- One sheet of the 30 mm iron stack in a three-phase motor with six wound teeth.
- Rotor: four-pole magnet, 16 mm diameter, turning at 5,625 rpm inside the stack.
- Housing: steel can, 32.4 mm bore, which the stack must grip and centre. The stack is pressed in wet with retaining compound, which holds it where the formed bore runs large.
- Winding: 125 turns of 0.25 mm wire on each tooth, laid by a needle that enters from the bore; slots are lined with 0.25 mm film.
- End caps: each has two pegs, 2.3 mm wide, top and bottom, from radius 15.25 outward.
- Sheets are joined by four laser welds along the outside, which may not stand proud.
- Needed: 2.4 million a year.

Four poles at 5,625 rpm magnetise the iron at 188 Hz. At that frequency 0.5 mm electrical steel keeps eddy losses acceptable without the cost of thinner sheet. At 2.4 million a year a progressive die is the natural process.

The outside is 32.43 mm, 0.03 mm tight in the can. The 16.8 mm bore leaves a 0.4 mm air gap. Teeth are 3.6 mm wide. The ring carries most flux behind a slot when the teeth on either side are oppositely magnetised: 0.58 of one tooth's peak, so it needs 2.1 mm and has 2.2 mm. Slot mouths of 2.2 mm let the needle through, and 0.3 mm corners spare the film and the punch.

Two notches take the end caps' pegs, and four small grooves keep the welds below the surface. All six lie behind teeth, where the flux turns aside and the loss of iron matters least.

The part in CadQuery (millimetres):

```python
"""Stator lamination."""

import math
import cadquery as cq

CAN_PRESS = 0.03
CAN_D = 34
CAN_T = 0.8
CAN_BORE = CAN_D - 2 * CAN_T
SLOTS = 6
LAMINATION_T = 0.5
STATOR_D, STATOR_BORE, YOKE_R = CAN_BORE + CAN_PRESS, 16.8, 14
TOOTH_W, SHOE_BACK, SLOT_MOUTH, SLOT_CORNER, WELD_GROOVE_R = 3.6, 9.1, 2.2, 0.3, 0.6
KEY_W = 2.4
KEY_R = 15.2


def polar(radius, degrees):
    return radius * math.cos(math.radians(degrees)), radius * math.sin(math.radians(degrees))


def spaced(count, first=0):
    """Angles evenly round a circle."""
    return [first + 360 * k / count for k in range(count)]


TOOTH_ANGLES = spaced(SLOTS, 180 / SLOTS)
KEY_ANGLES = TOOTH_ANGLES[1::3]
WELD_ANGLES = [angle for angle in TOOTH_ANGLES if angle not in KEY_ANGLES]


def slot_cutter():
    """One slot with its mouth, opening into the bore along +x."""
    half_tooth, half_mouth = TOOTH_W / 2, SLOT_MOUTH / 2
    tooth = math.radians(TOOTH_ANGLES[0])
    inner_x = STATOR_BORE / 2 - 1
    mouth_x = (SHOE_BACK - half_mouth * math.sin(tooth)) / math.cos(tooth)
    shoe_x, shoe_y = polar(
        math.hypot(SHOE_BACK, half_tooth),
        TOOTH_ANGLES[0] - math.degrees(math.atan2(half_tooth, SHOE_BACK)),
    )
    root_x, root_y = polar(YOKE_R, TOOTH_ANGLES[0] - math.degrees(math.asin(half_tooth / YOKE_R)))
    return (
        cq.Workplane("XY")
        .moveTo(inner_x, -half_mouth)
        .lineTo(mouth_x, -half_mouth)
        .lineTo(shoe_x, -shoe_y)
        .lineTo(root_x, -root_y)
        .threePointArc((YOKE_R, 0), (root_x, root_y))
        .lineTo(shoe_x, shoe_y)
        .lineTo(mouth_x, half_mouth)
        .lineTo(inner_x, half_mouth)
        .close()
        .extrude(LAMINATION_T)
    )


def slotted_disc(outside, bore):
    """A disc with the stator's bore, six slots and their mouths."""
    disc = cq.Workplane("XY").circle(outside / 2).circle(bore / 2).extrude(LAMINATION_T)
    slot = slot_cutter()
    for angle in spaced(SLOTS):
        disc = disc.cut(slot.rotate((0, 0, 0), (0, 0, 1), angle))
    return (
        disc.edges("|Z")
        .filter(lambda e: math.hypot(e.Center().x, e.Center().y) < YOKE_R + 0.1)
        .fillet(SLOT_CORNER)
    )


lamination = slotted_disc(STATOR_D, STATOR_BORE)

# the stack's laser welds lie in these grooves
weld_grooves = (
    cq.Workplane("XY")
    .pushPoints([polar(STATOR_D / 2, angle) for angle in WELD_ANGLES])
    .circle(WELD_GROOVE_R)
    .extrude(LAMINATION_T)
)
lamination = lamination.cut(weld_grooves)

key = (
    cq.Workplane("XY")
    .box(KEY_W, KEY_W, LAMINATION_T, centered=(False, True, False))
    .edges("|Z")
    .fillet(SLOT_CORNER)
    .translate((KEY_R, 0, 0))
)
for angle in KEY_ANGLES:
    lamination = lamination.cut(key.rotate((0, 0, 0), (0, 0, 1), angle))

result = lamination
```
